Design the base that carries a cleanroom robot's arm; 600 a year. Datum: shoulder axis, table face z = 0, back toward +x.

- Table: M8 at x = -55 and 110, y = ±82.5; 8 mm dowels at x = -52, y = ±60.
- Shoulder flange, 142 mm across, seats at z = 176: spigot 111.84 mm, 4 deep; eight M6 on 126 mm from 22.5°; 3 mm pin at (63, 0). An 80 mm square motor, 104 mm over its cut corners, goes in from above with it and hangs below it to z = 53.
- Two M12 stop screws, 20 long, enter the top at (76.2, ±49.7).
- A 51 x 116 conduit plate, 2.85 thick with gasket, lies flush in the top, centred at x = 115.5. Its conduit fitting stands at x = 120, with a lock nut 36 mm across flats under the plate. Connectors on the conduit's leads, the largest 34 mm round, drop in through the top before the plate closes it.
- A 114 x 128 connector panel closes the back at x = 143, centred at z = 86.
- A 2 mm service cover with 0.85 mm gasket and 2.2 mm screw heads closes the underside.

Peak loads: 422 N m tilting, 137 N m about the axis. Footprint at most 240 x 210 mm.

This is a stiff hollow box with openings on three sides, so it is sand cast in A356, milled and painted. It is cast on its side round one core, parted on its plane of symmetry, with 1° of draft on the foot.

The walls are nominally 7 mm, but the top window leaves only 4.5 mm of the back, and the conduit plate's recess a rim of 1.5 mm. The front is a 68 mm radius round the shoulder axis, and a collar widens the top to 143 mm under the 142 mm flange. The roof is about 19 mm thick, which gives the M12 stop screws their thread.

Underside, top, back and foot edges carry 2.5 mm of stock and are milled. The foot is 12.3 mm thick at its sides, spot-faced to 11 at the M8 screws.

A 90 x 104 mm window in the back gives access to the motor's plugs, and one of 37 x 84 mm in the top lets the leads through. The conduit's lock nut reaches into this top window and is 41.6 mm over its corners. A window as wide as that would leave the plate's gasket a seat of only 0.2 mm at the back, where 37 mm leaves 2.5 mm. So the nut is fitted with two flats parallel to the plate's long edges, which leaves it 0.5 mm on each side: a spanner holds it so while the fitting is tightened from above, before the plate goes in. The service cover sits in a 5.5 mm recess: cover, gasket and heads take 5.05 mm, so nothing touches the table.

The model, in CadQuery:

```python
"""Base."""

import math
import cadquery as cq

J1_LIMIT = 132
OVERRUN = 1.5
STOCK = 2.5  # left on castings where they are machined
MOULD_SLOPE = math.tan(math.radians(1))
CAST_FILLET = 3
LEAD_IN = 0.5
PRESS = 0.02
PITCH = {3: 0.5, 4: 0.7, 5: 0.8, 6: 1, 8: 1.25, 10: 1.5, 12: 1.75}  # ISO metric coarse
TAP_DRILL = {3: 2.5, 4: 3.3, 5: 4.2, 6: 5, 8: 6.8, 10: 8.5, 12: 10.2}
CLEARANCE = {3: 3.4, 4: 4.5, 5: 5.5, 6: 6.6, 8: 9}
SHEET = 2  # panels, covers and brackets
GASKET_FITTED = 0.85
CAP_HEAD = {3: (5.5, 2.5), 4: (7, 3), 5: (8.5, 4), 6: (10, 5), 10: (16, 8), 12: (18, 10)}  # ISO 4762: head, key
PIN_D = 3
PIN_SUNK = 6
BUFFER_WALL, BUFFER_STRETCH = {12: 1.5, 10: 3}, 0.3  # urethane, stretched over the head of a stop screw


def polar(radius, angle, centre=(0, 0)):
    return centre[0] + radius * math.cos(math.radians(angle)), centre[1] + radius * math.sin(math.radians(angle))


def bolt_circle(diameter, count, start=0, centre=(0, 0)):
    return [polar(diameter / 2, start + 360 * k / count, centre) for k in range(count)]


def both_sides(*points):
    return [(x, side * y) for x, y in points for side in (1, -1)]


def moved(points, by):
    return [(x + by[0], y + by[1]) for x, y in points]


def buffer_radius(screw):
    return CAP_HEAD[screw][0] / 2 + BUFFER_WALL[screw]


def stretched_radius(screw):
    """A buffer keeps its section as it goes over the screw's head."""
    head = CAP_HEAD[screw][0] / 2
    return math.sqrt(buffer_radius(screw) ** 2 - (head - BUFFER_STRETCH / 2) ** 2 + head ** 2)


def stop_angle(limit, radius, apart):
    """The angle between two stops with their joint at zero; they touch when their centres are so far apart."""
    return limit + OVERRUN + 2 * math.degrees(math.asin(apart / 2 / radius))


BASE_R, BASE_BACK, BASE_H = 68, 143, 176
COLLAR_R, COLLAR_FROM, COLLAR_TO = 71.5, 150, 157
FOOT_FRONT, FOOT_HALF, FOOT_T, FOOT_CORNER = -69, 92, 12.3, 8
FOOT_HOLES, FOOT_SEAT_D, FOOT_SEAT_Z = both_sides((-55, 82.5), (110, 82.5)), 24, 11  # M8, 165 mm square
DOWEL_HOLES, DOWEL_D = both_sides((-52, 60)), 8
BASE_WALL, ROOM_FLOOR, ROOM_ROOF, ROOM_BACK = 7, 13, 155, 135
BASE_THREAD, WINDOW_CORNER = {4: 9, 6: 12, 12: 25}, 9
J1_BORE, FLANGE_SCREWS, FLANGE_PIN = 112, bolt_circle(126, 8, 22.5), (63, 0)
HATCH_R, HATCH_BACK, HATCH_LEDGE, HATCH_DEPTH = 47, 119, 11, 5.5  # opening in the floor
HATCH_SCREWS = both_sides((-37, 37), (42, 52.5), (119, 52.5))
PANEL_Z = 86
PANEL_WINDOW = (90, 104)
PANEL_SCREWS = [(x, y) for x in (-51, 51) for y in (-57, 0, 57)]
CONDUIT_X, PLATE_X, PLATE_SIZE, PLATE_WINDOW = 120, 115.5, (51, 116), (37, 84)  # the window is centred under the conduit's fitting, not under the plate; the fitting's lock nut enters it with two flats along its long sides
PLATE_SCREWS, PLATE_DEPTH = both_sides((-17, 50), (17, 50)), SHEET + GASKET_FITTED
PLATE_CORNER, POCKET_PLAY = 6, 0.5
J1_STOP_R = 91
J1_STOP = 12
J1_BUFFERS = both_sides(polar(J1_STOP_R, 180 - stop_angle(J1_LIMIT, J1_STOP_R, 2 * stretched_radius(J1_STOP))))


def turned(points):
    return cq.Workplane("XZ").polyline(points).close().revolve(360, (0, 0, 0), (0, 1, 0)).val()


def rounded(size, corner, at=(0, 0), grow=0):
    return (
        cq.Sketch()
        .push([at])
        .rect(size[0] + 2 * grow, size[1] + 2 * grow)
        .reset()
        .vertices()
        .fillet(corner + grow)
    )


def above(z):
    """Workplane for screws and holes that go down from height z."""
    return cq.Workplane("XY", origin=(0, 0, z))


def below(z):
    """Workplane for screws and holes that go up from height z."""
    return cq.Workplane(cq.Plane(origin=(0, 0, z), xDir=(1, 0, 0), normal=(0, 0, -1)))


def drill_depth(size, depth):
    return depth + 3 * PITCH[size]


def tapped(size, depth):
    """A blind tapped hole."""
    core, end = TAP_DRILL[size] / 2, -drill_depth(size, depth)
    return turned([(0, 0), (size / 2, 0), (size / 2, -depth), (core, -depth), (core, end), (0, end - core * math.tan(math.radians(20)))])


def bored(d, depth, lead):
    """A plain hole, with a lead-in for what is fitted into it."""
    return turned([(0, 0), (d / 2 + lead, 0), (d / 2, -lead), (d / 2, -depth), (0, -depth)])


def reamed(d, depth):
    """A blind hole that is reamed 1 beyond this depth, and drilled 1 further."""
    core = round(d - 0.2, 1) / 2
    return turned([(0, 0), (d / 2, 0), (d / 2, -depth - 1), (core, -depth - 1), (core, -depth - 2), (0, -depth - 2 - core * math.tan(math.radians(20)))])


REAR = cq.Workplane(cq.Plane(origin=(BASE_BACK, 0, PANEL_Z), xDir=(0, 1, 0), normal=(1, 0, 0)))


def parted(x0, x1, z0, z1, half):
    """A block with these sizes at y = +-half, drafted from the base's parting plane at y = 0."""
    grow = half * MOULD_SLOPE
    frames = [
        cq.Wire.makePolygon([cq.Vector(x0 - g, y, z0 - g), cq.Vector(x1 + g, y, z0 - g), cq.Vector(x1 + g, y, z1 + g), cq.Vector(x0 - g, y, z1 + g)], close=True)
        for y, g in ((-half, 0), (0, grow), (half, 0))
    ]
    return cq.Solid.makeLoft(frames, True)


def round_fronted(radius, back, z, height, corner):
    """A block with a half-round front, and rounded corners at its back."""
    return (
        above(z)
        .moveTo(0, -radius)
        .lineTo(back, -radius)
        .lineTo(back, radius)
        .lineTo(0, radius)
        .threePointArc((-radius, 0), (0, -radius))
        .close()
        .extrude(height)
        .edges("|Z and >X")
        .fillet(corner)
    )


def base_outside():
    """The base as it is cast, before it is cored."""
    top, back, reach = BASE_H + STOCK, BASE_BACK + STOCK, FOOT_HALF + STOCK
    return (
        cq.Workplane("XY")
        .box(back + 1.7, 2 * BASE_R, top + 1.7, centered=(False, True, False))
        .edges("(|Z and >X) or (|X and >Z)")
        .fillet(10)
        .union(cq.Workplane("XY").cylinder(top + 2, BASE_R, centered=(True, True, False)))
        .union(parted(-120, 200, -STOCK, FOOT_T, reach))
        # The root of the body on the foot
        .edges(cq.selectors.BoxSelector((-BASE_R - 0.1, -BASE_R - 0.1, FOOT_T), (back + 2, BASE_R + 0.1, FOOT_T + 2)))
        .fillet(CAST_FILLET)
        .union(turned([(0, COLLAR_FROM - 2), (BASE_R - 1, COLLAR_FROM - 2), (COLLAR_R, COLLAR_TO), (COLLAR_R, top + 2), (0, top + 2)]))
        .intersect(parted(FOOT_FRONT - STOCK - 1, back, -2 * STOCK, top, reach + 1))
    )


def base_room():
    """The core's body: the room for the shoulder's motor and the leads."""
    r = BASE_R - BASE_WALL
    return (
        round_fronted(r, ROOM_BACK + 1, ROOM_FLOOR, ROOM_ROOF - ROOM_FLOOR + 2, 9)
        .edges("<Z or >Z")
        .fillet(6)
        .intersect(parted(-BASE_R, ROOM_BACK - 0.2, ROOM_FLOOR + 1.2, ROOM_ROOF + 0.8, r + 1))
    )


def hatch(grow, depth):
    """The opening in the base's floor, and the recess for its cover."""
    return round_fronted(HATCH_R + grow, HATCH_BACK + grow, 0, depth, 11)


def foot_plan():
    return rounded((BASE_BACK - FOOT_FRONT, 2 * FOOT_HALF), FOOT_CORNER, ((BASE_BACK + FOOT_FRONT) / 2, 0))


base = base_outside().cut(base_room())

# Milled faces: underside, top, back and the foot's edges
foot = cq.Workplane("XY").placeSketch(foot_plan()).extrude(COLLAR_FROM / 2)
column = (
    cq.Workplane("XY")
    .box(2 * BASE_BACK, 2 * FOOT_HALF, BASE_H - COLLAR_FROM / 2, centered=(True, True, False))
    .translate((0, 0, COLLAR_FROM / 2))
)
base = base.intersect(foot.union(column))
base = base.copyWorkplane(above(FOOT_SEAT_Z + 10)).pushPoints(FOOT_HOLES).cboreHole(CLEARANCE[8], FOOT_SEAT_D, 10, 30)
dowel_hole = bored(DOWEL_D, 20, LEAD_IN)
base = base.copyWorkplane(below(0)).pushPoints(DOWEL_HOLES).cutEach(lambda loc: dowel_hole.moved(loc), True)

# Top: the seat of the J1 flange, the buffers and the conduit plate
base = base.cut(bored(J1_BORE, 30, LEAD_IN).moved(cq.Location(cq.Vector(0, 0, BASE_H))))
flange_thread = tapped(6, BASE_THREAD[6])
base = base.copyWorkplane(above(BASE_H)).pushPoints(FLANGE_SCREWS).cutEach(lambda loc: flange_thread.moved(loc), True)
stop_thread = tapped(J1_STOP, BASE_THREAD[J1_STOP])
base = base.copyWorkplane(above(BASE_H)).pushPoints(J1_BUFFERS).cutEach(lambda loc: stop_thread.moved(loc), True)
base = base.cut(reamed(PIN_D - PRESS, PIN_SUNK).moved(cq.Location(cq.Vector(*FLANGE_PIN, BASE_H))))
base = base.copyWorkplane(above(BASE_H)).placeSketch(rounded(PLATE_SIZE, PLATE_CORNER, (PLATE_X, 0), POCKET_PLAY)).cutBlind(-PLATE_DEPTH)
base = base.copyWorkplane(above(BASE_H)).placeSketch(rounded(PLATE_WINDOW, WINDOW_CORNER, (CONDUIT_X, 0))).cutBlind(-30)
plate_thread = tapped(4, BASE_THREAD[4])
base = (
    base.copyWorkplane(above(BASE_H - PLATE_DEPTH))
    .pushPoints(moved(PLATE_SCREWS, (PLATE_X, 0)))
    .cutEach(lambda loc: plate_thread.moved(loc), True)
)

# Underside and back: openings and the screws of their covers
base = base.cut(hatch(HATCH_LEDGE + POCKET_PLAY, HATCH_DEPTH)).cut(hatch(0, ROOM_FLOOR + 3))
base = base.copyWorkplane(below(HATCH_DEPTH)).pushPoints(HATCH_SCREWS).hole(4, 12)
base = base.copyWorkplane(REAR).placeSketch(rounded(PANEL_WINDOW, WINDOW_CORNER)).cutBlind(-10)
base = base.copyWorkplane(REAR).pushPoints(PANEL_SCREWS).hole(4, 11)

result = base
```
